Centre section of a micro servo's case, z 8.5 to 19.5 mm. Footprint 12 x 23; x and y from its centre, z from the servo's underside.

- Top section: recess 10.7 x 21.8, R4.5. Bottom section: recess 10.7 wide to y 10.7, R4. Both locate on this part.
- Motor: 12 mm, at (0, -5.15), front face z 18, nose 3 mm, pinion 2.84.
- Output bearing: 6 x 2.5, at (0, 5.8), top z 20, 29 N.
- Gear pins to steady: 1.005 mm at (3.16, -5.31), down to z 18.1; 1.505 mm at (0, -0.5), down to z 19.05. Their gears stand at z 18.85 (4.61 mm across) and z 20.
- Sensor board: 9.4 mm wide, top z 11, under a 5 mm magnet carrier.
- Plug socket: 5.5 mm wide, facing +x at y 3.85, top z 8.6.
- M1.4 screws at (±4.9, ±10.4).

Gear centres matter most. 3,000 a year.

The part holds bearing, pins and motor at true centres, in walls of a few tenths. I mill it from 6061-T6 and anodise it; a mould would not pay at 3,000 a year.

A deck up to z 20 separates gears from motor. It is 2 mm thick, and down to 0.45 under the first gear, above a window. Bearing seat, pin holes (1.02 and 1.51 mm) and the motor nose's 3.02 mm hole are cut in one set-up, free of re-clamping errors.

The deck's top 0.5 mm is also the spigot for the top section, and a 0.6 mm lip locates the bottom one. Both have 0.02 mm of play a side.

The motor's bore is 12.05 mm, wider than the body. Windows 3.6 mm wide take away the feather edge; the end wall is 0.33 mm.

Below, a 9.6 mm wide bay narrows to 8.9 at z 11.05. That ledge stops the board under the magnet.

The part in build123d (millimetres):

```python
"""Middle case."""

from collections import namedtuple
from math import acos, cos, sin
from build123d import *

LENGTH, WIDTH, HEIGHT = 23, 12, 27.5
LOWER_SEAM, UPPER_SEAM = 8.5, 19.5
CORNER_R = 1
SEAM_CHAMFER = 0.1
LEAD_IN, SMALL_LEAD_IN = 0.2, 0.1
FLANGES_OUTSIDE = 21.5
FLANGES_INSIDE = 17.6
FLANGE_T = (FLANGES_OUTSIDE - FLANGES_INSIDE) / 2
LOWER_FLANGE = (HEIGHT - FLANGES_OUTSIDE) / 2
SILL = LOWER_FLANGE + FLANGE_T  # of the windows and the socket's opening
WINDOW_W, WINDOW_TOP, WINDOW_DEPTH, WINDOW_R = 3.6, 18.4, 1.8, 1.5
OPENING_W, OPENING_H, OPENING_Y = 5.9, 3.9, 3.85  # for the socket, on the +x side
SCREW_X, SCREW_Y, SCREW_HOLE = 4.9, 10.4, 1.5
OUTPUT, MOTOR = (0, 5.8), (0, -5.15)
MAIN_CENTRES, FIRST_CENTRES, SECOND_CENTRES = 6.3, 3.16, 5.75
MIDDLE_PIN = (0, OUTPUT[1] - MAIN_CENTRES)
MOTOR_TO_MIDDLE = MIDDLE_PIN[1] - MOTOR[1]
FIRST_PIN_ANGLE = acos((FIRST_CENTRES**2 + MOTOR_TO_MIDDLE**2 - SECOND_CENTRES**2) / (2 * FIRST_CENTRES * MOTOR_TO_MIDDLE))
FIRST_PIN = (FIRST_CENTRES * sin(FIRST_PIN_ANGLE), MOTOR[1] + FIRST_CENTRES * cos(FIRST_PIN_ANGLE))
FIRST_PIN_D = 1
PIN_D = 1.5
MIDDLE_PIN_L = 8
RUNNING_PLAY, FAST_PLAY, END_FLOAT = 0.01, 0.02, 0.1
PRESS = 0.01
FIRST_DECK_HOLE, MIDDLE_DECK_HOLE = FIRST_PIN_D + FAST_PLAY, PIN_D + RUNNING_PLAY
Bearing = namedtuple("Bearing", "bore outside width ring")
LOWER_BEARING = Bearing(1.5, 6, 2.5, 2.9)
LOWER_SEAT_D = LOWER_BEARING.outside - PRESS
SPIGOT_H = 0.5
DECK = UPPER_SEAM + SPIGOT_H
GEAR_1_Z = 18.85
MIDDLE_HOLE_TOP = 27.05
MIDDLE_HOLE_FLOOR = MIDDLE_HOLE_TOP - MIDDLE_PIN_L - 2 * END_FLOAT
Room = namedtuple("Room", "half_w reach r")
TOP_REGISTER = Room(5.35, 10.9, 4.5)  # takes the middle case's spigot
REGISTER = Room(5.35, 10.7, 4)  # takes the middle case's lip
BAY = Room(4.8, 10.15, 3.5)
MAGNET_ROOM = Room(4.45, 9.8, 3.15)
REGISTER_PLAY, LIP_H = 0.02, 0.6
WHEEL_1_ROOM_D = 4.8
MAGNET_CEILING, STEM_HOLE, NOSE_HOLE = 16.9, 5, 3.02
MOTOR_FACE = 18
MOTOR_BORE = 12.05
BOARD_T = 0.8
STACK_PLAY = 0.25  # over and under the socket, and under the driver board: the boards hang from the middle case alone
DRIVER_Z = SILL + STACK_PLAY - BOARD_T
BOARD_SPACING = 5
SENSOR_Z = DRIVER_Z + BOARD_T + BOARD_SPACING
SENSOR_LEDGE = SENSOR_Z + BOARD_T + 0.05
CASE_SCREWS = [(sx * SCREW_X, sy * SCREW_Y) for sx, sy in ((1, 1), (-1, -1), (-1, 1), (1, -1))]
ON_BASE = (Align.CENTER, Align.CENTER, Align.MIN)


def level(z):
    return Plane.XY.offset(z)


def body_outline():
    with BuildSketch() as outline:
        RectangleRounded(WIDTH, LENGTH, CORNER_R)
    return outline.sketch


def room_outline(room, play=0, front=None):
    """A room with round corners, drawn in by play; front cuts it off square at that y."""
    with BuildSketch() as outline:
        RectangleRounded(2 * (room.half_w - play), 2 * (room.reach - play), room.r - play)
        if front is not None:
            with Locations((0, front)):
                Rectangle(WIDTH, LENGTH, align=(Align.CENTER, Align.MAX), mode=Mode.SUBTRACT)
    return outline.sketch


def window_outline(side):
    with BuildSketch() as outline:
        with Locations((side * (WIDTH / 2 + WINDOW_DEPTH), MOTOR[1])):
            RectangleRounded(4 * WINDOW_DEPTH, WINDOW_W, WINDOW_R)
    return outline.sketch


def lip_outline():
    """The pad that the bay leaves as a lip: it runs round the output end and stops at the socket."""
    outside = room_outline(REGISTER, REGISTER_PLAY, 0)
    with BuildSketch() as outline:
        add(outside)
        with Locations((0, OPENING_Y + OPENING_W / 2)):
            Rectangle(WIDTH, LENGTH, align=(Align.MIN, Align.MAX), mode=Mode.SUBTRACT)
    return outline.sketch


with BuildPart() as case:
    extrude(level(LOWER_SEAM) * body_outline(), UPPER_SEAM - LOWER_SEAM)
    chamfer(case.edges().group_by(Axis.Z)[0] + case.edges().group_by(Axis.Z)[-1], SEAM_CHAMFER)
    # The spigot is the gear deck and locates the top case; the lip locates the bottom case
    extrude(level(UPPER_SEAM) * room_outline(TOP_REGISTER, REGISTER_PLAY), SPIGOT_H)
    chamfer(case.edges().group_by(Axis.Z)[-1], LEAD_IN)
    extrude(level(LOWER_SEAM) * lip_outline(), LIP_H, dir=(0, 0, -1))
    chamfer(case.edges().group_by(Axis.Z)[0], LEAD_IN)
    # Recess for the first wheel, board bay, magnet room, motor bore and the top of the socket's opening
    with Locations((*FIRST_PIN, GEAR_1_Z)):
        Cylinder(WHEEL_1_ROOM_D / 2, DECK - GEAR_1_Z, align=ON_BASE, mode=Mode.SUBTRACT)
    for room, ceiling in ((BAY, SENSOR_LEDGE), (MAGNET_ROOM, MAGNET_CEILING)):
        extrude(room_outline(room, front=MOTOR[1]), ceiling, dir=(0, 0, 1), mode=Mode.SUBTRACT)
    with Locations(MOTOR):
        Cylinder(MOTOR_BORE / 2, MOTOR_FACE, align=ON_BASE, mode=Mode.SUBTRACT)
        Hole(NOSE_HOLE / 2)
    with Locations((WIDTH / 2, OPENING_Y, SILL)):
        Box(WIDTH / 2, OPENING_W, OPENING_H, align=ON_BASE, mode=Mode.SUBTRACT)
    for side in (1, -1):
        extrude(window_outline(side), WINDOW_TOP, dir=(0, 0, 1), mode=Mode.SUBTRACT)
    # Bearing seat and holes for the gear pins
    with Locations((*OUTPUT, DECK)):
        CounterSinkHole(LOWER_SEAT_D / 2, LOWER_SEAT_D / 2 + LEAD_IN, LOWER_BEARING.width, 90)
        Hole(STEM_HOLE / 2)
    with Locations((*MIDDLE_PIN, DECK)):
        CounterSinkHole(MIDDLE_DECK_HOLE / 2, MIDDLE_DECK_HOLE / 2 + SMALL_LEAD_IN, DECK - MIDDLE_HOLE_FLOOR, 90)
    with Locations((*FIRST_PIN, GEAR_1_Z)):
        CounterSinkHole(FIRST_DECK_HOLE / 2, FIRST_DECK_HOLE / 2 + SMALL_LEAD_IN, GEAR_1_Z - MOTOR_FACE, 90)
    with Locations([(*at, DECK) for at in CASE_SCREWS]):
        Hole(SCREW_HOLE / 2)

result = case.part
```
